Each extension spring in an arm support needs an anchor at both ends. Design that anchor.

- The spring is close wound from 2.8 mm wire, 18 mm outside and 12.4 mm inside. Its ends are cut off plain, and two and a quarter coils at each end are free for the anchor.
- The anchor sits on a flat aluminium ear, 4.6 mm thick, with a 3.4 mm hole on the spring's axis. An M3 × 10 screw comes through from behind.
- The spring's end should stay clear of the ear, by 1 mm at least.
- Pull: up to 310 N, varying with every lift of the arm, for a million lifts.
- Nothing may stand outside the coils, as a second spring runs alongside.
- Quantity: 2,400 a year.

With plain ends and nothing allowed outside the coils, the anchor goes inside them. It is a plug with an outer thread whose pitch is the wire itself, 2.8 mm, and the spring screws on.

The thread is 14 mm across, so the coils lie 0.8 mm deep in it. Two and a quarter turns need 2.25 × 2.8 = 6.3 mm of length. Less the tapered tip, they bear on about 60 mm², so 310 N press with only 5 MPa. Aluminium is enough; 7075-T6 also holds the M3 thread in the plug's bore, where the screw engages over 10 − 4.6 = 5.4 mm.

A foot 7 mm across and 1.6 mm high keeps the end coil off the ear. The far end tapers from 14 to 11 mm over 1.5 mm, to lead the coils on.

It is a round piece, turned, threaded and tapped in one chucking; the foot is turned in a second.

CAD program (build123d, mm):

```python
"""Spring plug."""

from build123d import *

PLUG_D, PLUG_L, PLUG_FOOT = 14, 6.3, (7, 1.6)  # the thread's pitch is the wire


def turned(profile, bore=0):
    """Revolves (diameter, z) corners about Z."""
    corners = [(bore, profile[0][1]), *profile, (bore, profile[-1][1])]
    revolve(Plane.XZ * Face(Wire.make_polygon([(d / 2, z) for d, z in corners])), Axis.Z)


PLUG = [(PLUG_FOOT[0], -PLUG_FOOT[1]), (PLUG_FOOT[0], 0), (PLUG_D, 0), (PLUG_D, PLUG_L - 1.5), (PLUG_D - 3, PLUG_L)]
profile = PLUG
bore = 3

with BuildPart() as piece:
    turned(profile, bore)

result = piece.part
```
